- A light pod beside the column's housing, on the left of a stage robot's base; ten a year.
- Datum: robot's centre at floor level; x outward, y to the back, z up.
- Carried by two pillars at x = 114, y = ±100, with tops at z = 118 and M5 threads 15 mm deep.
- Base cover below at z = 38; housing beside it, out to x = 91.
- In its front sits a translucent lens, 2 mm thick along y, flush with the skin: x = 122.3 to 143.2, z = 56.8 to 141.7.
- An LED strip of 8 x 2 x 60 mm stands upright behind the lens, at x = 132, centred at z = 92.
- Two 1.2 mm wires arrive from the housing at y = -90, z = 62.
- Free room: out to x = 200, y = ±210, and up to z = 224, where the robot's hands hang; only the star nuts of two feet stand in it, at x = 176, y = ±188.5, 20 mm across and up to z = 50.
- The pod must come off from above.

This is a long hollow box, open below, that drops over its pillars. I print it in PA12: the faceted skin, inner posts and lens seat come out as one piece, and ten a year pay for no mould.

Two 16 mm posts hang from the roof and rest on the pillar tops, so the M5 screws clamp post to pillar and never load the thin skin. That holds only while the rim stays off the base cover, so it ends at z = 39: at z = 38 it would lie right on the cover, with no gap for the error of a print. The front screw has a star knob; the rear one is a sunk cap screw.

The pod is 66 mm wide, from x = 93, which leaves 2 mm to the housing. It is 320 mm long and ends at z = 143, just above the lens.

The lens lies in a bed 2.05 mm deep, which leaves 0.05 mm for glue, on a ledge 2.3 mm wide all round. Inside the ledge the skin is open to the light. A 3 mm rib hangs from the roof behind it and carries the strip. An 8 mm hole in the inner side lets the wires in, and a 6 mm slot runs from it down through the rim. In a closed hole these wires would tie the pod to the housing, though it must rise 79 mm to clear its pillars. The strip's own wires have 150 mm of slack and end in a two-pole plug inside the pod. As the pod rises, the slot slides off the wires, and the plug is parted under the rim. On the way down the slack is folded inside the rim, as a 1.2 mm wire under it would hold the pod up. I ask the designer of the wiring to end the two wires from the housing in the matching socket, 30 mm outside the housing.

The model, in FreeCAD:

```python
"""Pod left. Origin at floor level, 126 mm outward from the robot's centre; x outward, y to the back, z up."""

import FreeCAD as App
import Part
from FreeCAD import Vector

CLEAR = {3: 3.4, 4: 4.5, 5: 5.5, 6: 6.6, 8: 9}
HEAD_ROOM = {3: 6.2, 4: 8, 5: 10, 6: 11}
SEAM = 0.3  # between a printed piece and what it meets
BOND = 0.05  # glue line
WALL = 3  # printed covers
PLATE_Z = 10
PLATE_T = 8
PLATE_TOP = PLATE_Z + PLATE_T
PILLAR, PILLAR_LENGTH = (114, 100), 100
POD_TOP_RIVET = (8, 71)
POD_X = 126
POD_ROWS = [  # z, inner side, outer side, half depth, light face from and to, corner; the rim stays 1 mm off the base cover
    (39, -31, 14, 132, -8, 4, 12), (46, -31, 17, 138, -7, 8, 14), (55, -33, 28, 150, -5, 17, 18), (87, -33, 33, 160, -5, 18, 21),
    (135, -33, 29, 134, -6, 16, 18), (143, -28, 17, 126, -8, 11, 12)]
POD_TAPER, POD_LEAD = 5, (-90, 62)  # narrower at the back; y and z of the hole for its lead
LIGHT_BAR = [(-4, 56.5), (16.5, 56.5), (17.5, 87), (15.5, 137), (8, 142), (-4, 137)]
BAR_T, BAR_LEDGE = 2, 2
BAR_RIVETS = [(-6.5, 58.5), (19, 58.5), (-6.5, 88.5), (20.5, 88.5), (-6.5, 133), (18.5, 133)]
STRIP, POD_STRIP = (8, 2, 60), (6, -128, 92)  # LED strip: width, thickness, length
X, Z = Vector(1, 0, 0), Vector(0, 0, 1)
FAR = 300


def block(xs, ys, zs):
    return Part.makeBox(xs[1] - xs[0], ys[1] - ys[0], zs[1] - zs[0], Vector(xs[0], ys[0], zs[0]))


def rounds(places, d, start, end):
    """Cylinders at places of (point, direction), from start to end along the direction."""
    low = min(start, end)
    return Part.makeCompound([Part.makeCylinder(d / 2, abs(end - start), p + way * low, way) for p, way in places])


def prism(y, outline, amount):
    """An outline of x and z at this y, extruded toward the front."""
    points = [Vector(x, y, z) for x, z in outline]
    return Part.Face(Part.makePolygon(points + points[:1])).extrude(Vector(0, -amount, 0))


def inset(outline, by):
    """An anticlockwise outline, moved inward."""
    points, moved = [Vector(x, y, 0) for x, y in outline], []
    for a, b, c in zip(points[-1:] + points, points, points[1:] + points[:1]):
        n, m = Z.cross((b - a).normalize()), Z.cross((c - b).normalize())
        p = b + (n + m) * (by / (1 + n.dot(m)))
        moved.append((p.x, p.y))
    return moved


def faceted(rows, wall=0):
    """A body of flat facets through rows of (z, outline), or the room inside its wall."""
    rings = [[Vector(x, y, z) for x, y in inset(outline, wall)] for z, outline in rows]
    loft = Part.makeLoft([Part.makePolygon(ring + ring[:1]) for ring in rings], True, True)
    # the upright inner side is one plane over several rows
    side = min(p.x for ring in rings for p in ring)
    upright = [ring for ring in rings if abs(ring[7].x - side) < 1e-6]
    corners = [ring[7] for ring in upright] + [ring[6] for ring in reversed(upright)]
    faces = [f for f in loft.Faces if f.CenterOfMass.x > side + 0.01]
    faces.append(Part.Face(Part.makePolygon(corners + corners[:1])))
    shell = Part.makeShell(faces)
    shell.sewShape()
    return Part.makeSolid(shell)


def between(body, low, high):
    return body.common(block((-FAR, FAR), (-FAR, FAR), (low, high)))


def heads(part, places, d):
    """Small heads that are printed with their cover"""
    return part.fuse(rounds(places, d, -1, 0.6)).cut(rounds(places, d / 3, 0.1, 0.6))


def rivets(part, body, spots, d=3):
    """Heads on the front of a cover, at these x and z."""
    places = []
    for x, z in spots:
        inside = body.common(Part.makeLine(Vector(x, -FAR, z), Vector(x, 0, z)))
        point = min((v.Point for v in inside.Vertexes), key=lambda p: p.y)
        face = min(body.Faces, key=lambda f: f.distToShape(Part.Vertex(point))[0])
        u, v = face.Surface.parameter(point)
        places.append((point, face.normalAt(u, v)))
    return heads(part, places, d)


def pod_body(wall=0):
    rows = [(z, [(a, -y), (b, -y), (x1, c - y), (x1 - POD_TAPER, y - c), (b - POD_TAPER, y), (a, y), (x0, y - c), (x0, c - y)]) for z, x0, x1, y, a, b, c in POD_ROWS]
    return faceted(rows, wall)


POD_SEATS = [(Vector(PILLAR[0] - POD_X, -PILLAR[1], POD_ROWS[-1][0]), Z),
             (Vector(PILLAR[0] - POD_X, PILLAR[1], PLATE_TOP + PILLAR_LENGTH + 16), Z)]


def make_pod_left():
    top, (x, y, z) = POD_ROWS[-1][0], POD_STRIP
    bed = prism(y + 6, LIGHT_BAR, 60).cut(pod_body(BAR_T + BOND))

    body = pod_body()
    p = body.cut(between(pod_body(WALL + 0.5), 0, top - WALL))
    p = p.fuse(rounds([(Vector(s.x, s.y, 0), Z) for s, way in POD_SEATS], 16, PLATE_TOP + PILLAR_LENGTH, top - 1))
    p = p.cut(rounds(POD_SEATS, CLEAR[5], 0, -30))
    p = p.cut(rounds(POD_SEATS[1:], HEAD_ROOM[5], 0, 20))
    p = p.cut(bed)
    p = p.cut(prism(y + 6, inset(LIGHT_BAR, SEAM + BAR_LEDGE), 60))
    p = p.fuse(block((x - 6, x + 6), (y + 6, y + 9), (z - STRIP[2] / 2 - 2, top - 2)))  # carries the LED strip
    p = p.cut(rounds([(Vector(POD_ROWS[2][1], *POD_LEAD), X * -1)], 8, 5, -8))
    p = p.cut(block((POD_ROWS[2][1] - 5, POD_ROWS[2][1] + 8), (POD_LEAD[0] - 3, POD_LEAD[0] + 3), (0, POD_LEAD[1])))  # the pod lifts off its wires
    p = rivets(p, body, BAR_RIVETS, 2.4)
    return heads(p, [(Vector(*POD_TOP_RIVET, top), Z)], 3)


result = make_pod_left()
Part.show(result)
```
